A tiller ram needs 5,000 covers a year to close the rear of its gearbox against salt spray and to pass its thrust, 400 N either way and 540 N at stall, to an M6 cross bolt. With x from the screw's axis and z rearward from the cover's joint face, the bolt lies along y at z = 25.5, in a 40 mm fork with an 18 mm slot; the cheeks begin at z = 17.2, the slot's floor is at 34.2, and the fork tilts 3.8° each way. The housing's 2 mm wide edge lies at z = −0.75 under a nitrile gasket, 1 mm thick before it is squeezed; it is 39.4 mm across and runs from x = −55.7 to 20.7, round about x = −36; its posts for three M4 pan-head screws end at z = 2, at (11.5, ±13) and (−50.2, 0), wires reach z = 12.5, a rubber cable neck, 9 mm wide and flat where it meets the joint, leaves the round end at z = 4.3, 40° round from −x toward +y, and a 14 mm adhesive vent disc must breathe outside.

One zinc die casting gives the 2 mm walls, the screw columns and the eye, and only the bolt's hole is drilled. The eye is 17.7 mm wide for the 18 mm slot. A pocket hollows it and leaves about 3.7 mm of wall on each side, so 540 N press the bolt's hole with 540/(2 × 6 × 3.7) = 12 MPa.

The vent sits inside on the floor, and its 3 mm hole opens into that pocket, where the fork shelters it from spray.

Two of the screws lie under the fork's cheeks, which pass 1.2 mm above the cover. Their heads are 3.1 mm high, so all three seats are sunk 3 mm. Each seat has a recess for an O-ring.

Inside, the columns land on the housing's posts. Metal therefore takes the screws' pull, and the joint's seal is squeezed by a fixed amount. The cable neck drops into a notch 8.6 mm wide, open at the rim, and is pinched as the cover closes.

The part in CadQuery (millimetres):

```python
"""Rear cover. Z runs rearward from the gearbox's front face, so the cover's joint face lies at Z = 41."""

import math
import cadquery as cq

JOINT = 0.75
BLEND = 0.5  # inside corners of the castings
PINION, CLUSTER_WHEEL = (0.8, 12, 0.35), (0.8, 30, -0.35)
CLUSTER_PINION, OUTPUT_WHEEL = (0.8, 16, 0.2), (0.8, 32, -0.2)
CLUSTER_X = -CLUSTER_PINION[0] * (CLUSTER_PINION[1] + OUTPUT_WHEEL[1]) / 2
MOTOR_X = CLUSTER_X - PINION[0] * (PINION[1] + CLUSTER_WHEEL[1]) / 2
CASE_R, CASE_TOP, CASE_SHOULDER, CASE_TOP_HALF, CASE_CORNER = 20, 21, 13, 11, 1
MIDDLE_END = 40.25
COVER_END = 57
COVER_Z = MIDDLE_END + JOINT
COVER_INSET, COVER_DRAFT, COVER_EDGE, SCREW_SEAT, NOTCH_R = 0.3, 1, 0.6, 54, 4.4
WALL = 2
COVER_FLOOR = 2.8
COLUMN_R = 3.75
COLUMN_REACH = 4.4
SPIGOT_Z = 43
CORNER_SCREW = (11.5, 13)
CORNER_WAY = math.degrees(math.atan2(CASE_TOP - CASE_SHOULDER, CASE_R - CASE_TOP_HALF))
CASE_SCREWS = [(CORNER_SCREW[0], side * CORNER_SCREW[1]) for side in (1, -1)]
CASE_SCREWS += [(MOTOR_X - 14.2, 0)]
NOTCHES = [(x, y, math.copysign(90, y) if y else 180) for x, y in CASE_SCREWS]  # the screws' recesses; two open to the sides
CASE_SCREW_HOLE = 4.4
HEAD_SEAL_SEAT_D = 6.6
HEAD_SEAL_DEPTH = 0.8
VENT_HOLE = 3
VENT_OPEN = 8
VENT_RECESS = 0.8
EYE_Z, EYE_END, EYE_W, EYE_T, EYE_POCKET, EYE_HOLE = 66.5, 73.5, 18, 17.7, 10.4, 6.1
BOOT_WAY, BOOT_Z, BOOT_NECK_R = 140, 45.3, 4.3
BOOT_INNER = 15.6


def polar(radius, angle):
    return radius * math.cos(math.radians(angle)), radius * math.sin(math.radians(angle))


def level(z):
    return cq.Workplane("XY", origin=(0, 0, z))


def oblong(width, height, corner):
    return cq.Sketch().rect(width, height).vertices().fillet(corner)


def case_outline(inset=0):
    radius, top = CASE_R - inset, CASE_TOP - inset
    shoulder = CASE_SHOULDER - inset * math.tan(math.radians(90 - CORNER_WAY) / 2)
    top_half = CASE_TOP_HALF - inset * math.tan(math.radians(CORNER_WAY) / 2)
    return (
        cq.Sketch()
        .segment((MOTOR_X, -radius), (shoulder, -radius))
        .segment((top, -top_half))
        .segment((top, top_half))
        .segment((shoulder, radius))
        .segment((MOTOR_X, radius))
        .arc((MOTOR_X, radius), (MOTOR_X - radius, 0), (MOTOR_X, -radius))
        .assemble()
        .vertices(cq.selectors.BoxSelector((0, -CASE_R - 1, -1), (CASE_TOP + 1, CASE_R + 1, 1)))
        .fillet(CASE_CORNER)
    )


def column(x, y, way, radius, reach, start, end, draft=0):
    """A screw column, tied to the wall that lies in direction way."""
    return (
        level(start)
        .moveTo(0, -radius)
        .lineTo(reach, -radius)
        .lineTo(reach, radius)
        .lineTo(0, radius)
        .threePointArc((-radius, 0), (0, -radius))
        .close()
        .extrude(end - start, taper=draft)
        .rotate((0, 0, 0), (0, 0, 1), way)
        .translate((x, y, 0))
    )


def corner_column(start, end, draft):
    """A column beside the case's shoulder, which fills the corner up to the side wall."""
    x, y = CORNER_SCREW
    wall = CASE_R - WALL / 2 - y
    dx, dy = polar(COLUMN_R, CORNER_WAY - 90)
    rx, ry = polar(COLUMN_REACH, CORNER_WAY)
    return (
        level(start)
        .moveTo(dx, dy)
        .lineTo(dx + rx, dy + ry)
        .lineTo(0, wall)
        .lineTo(-COLUMN_R, wall)
        .lineTo(-COLUMN_R, 0)
        .threePointArc((0, -COLUMN_R), (dx, dy))
        .close()
        .extrude(end - start, taper=draft)
        .translate((x, y, 0))
    )


def boot_neck():
    """The notch in the cover's rim, which the cable's rubber neck fills."""
    # Z points outward from the motor's axis, X toward the rear
    frame = cq.Plane(origin=(MOTOR_X, 0, BOOT_Z), xDir=(0, 0, 1), normal=(*polar(1, BOOT_WAY), 0))
    rim = COVER_Z - BOOT_Z
    x, y = polar(BOOT_NECK_R, 88)
    mouth = y + (x - rim) * math.tan(math.radians(2))
    return (
        cq.Workplane(frame)
        .workplane(offset=BOOT_INNER)
        .moveTo(x, y)
        .lineTo(rim, mouth)
        .lineTo(rim, -mouth)
        .lineTo(x, -y)
        .threePointArc((BOOT_NECK_R, 0), (x, y))
        .close()
        .extrude(CASE_R - BOOT_INNER + 1)
    )


floor = COVER_END - COVER_FLOOR

# Eye
eye_pocket = (
    level(EYE_END)
    .placeSketch(oblong(EYE_POCKET, EYE_POCKET, 1.5))
    .extrude(COVER_END + 1 - EYE_END, taper=1.4)
    .faces("<Z")
    .edges()
    .fillet(BLEND)
)
eye = (
    level(COVER_END)
    .placeSketch(oblong(EYE_W, EYE_T, 2.5))
    .extrude(EYE_END - COVER_END, taper=0.7)
    .faces(">Z")
    .edges()
    .chamfer(2)
    .cut(eye_pocket)
)

# Shell of the cover
cavity = (
    level(COVER_Z)
    .placeSketch(case_outline(WALL + COVER_INSET))
    .extrude(floor - COVER_Z, taper=1.8)
    .faces(">Z")
    .edges()
    .fillet(BLEND)
)
cover = (
    level(COVER_Z)
    .placeSketch(case_outline(COVER_INSET))
    .extrude(COVER_END - COVER_Z, taper=COVER_DRAFT)
    .faces(">Z")
    .edges()
    .fillet(COVER_EDGE)
    .cut(cavity)
    .union(eye)
)
eye_foot = cq.selectors.BoxSelector(
    (-EYE_W / 2 - 1, -EYE_T / 2 - 1, COVER_END - 0.1),
    (EYE_W / 2 + 1, EYE_T / 2 + 1, COVER_END + 0.1),
    boundingbox=True,
)
cover = cover.edges(eye_foot).fillet(BLEND)

# Screw columns
within_wall = level(SCREW_SEAT - WALL).placeSketch(case_outline(WALL / 2)).extrude(floor - SCREW_SEAT + WALL)
for notch in NOTCHES:
    # floor under the screw's recess, out to the wall where it opens
    cover = cover.union(column(*notch, NOTCH_R + 1.6, CASE_R, SCREW_SEAT - WALL, floor).intersect(within_wall))
corner = corner_column(SCREW_SEAT - WALL, SPIGOT_Z, 1.5)
cover = (
    cover.union(corner)
    .union(corner.mirror("XZ"))
    .union(column(*NOTCHES[2], COLUMN_R, COLUMN_REACH, SCREW_SEAT - WALL, SPIGOT_Z, 1.5))
)

# Screw recesses and holes
for notch in NOTCHES[:2]:
    cover = cover.cut(column(*notch, NOTCH_R, CASE_R, SCREW_SEAT, COVER_END))
cover = (
    cover.cut(level(SCREW_SEAT).pushPoints(CASE_SCREWS[2:]).circle(NOTCH_R - 0.1).extrude(COVER_END - SCREW_SEAT))
    .cut(
        level(SPIGOT_Z)
        .pushPoints(CASE_SCREWS)
        .circle(CASE_SCREW_HOLE / 2 + 0.35)
        .extrude(SCREW_SEAT - SPIGOT_Z, taper=1.7)
    )
    .cut(level(SCREW_SEAT).pushPoints(CASE_SCREWS).circle(HEAD_SEAL_SEAT_D / 2).extrude(-HEAD_SEAL_DEPTH))
)

# Vent, cable's way out and the hole across the eye
cover = (
    cover.cut(level(floor).circle(VENT_OPEN / 2).extrude(VENT_RECESS))
    .cut(level(COVER_END + 1).circle(VENT_HOLE / 2).extrude(floor + VENT_RECESS - COVER_END - 1, taper=3))
    .cut(boot_neck())
    .cut(cq.Workplane("XZ", origin=(0, 0, EYE_Z)).circle(EYE_HOLE / 2).extrude(EYE_T, both=True))
)

result = cover
```
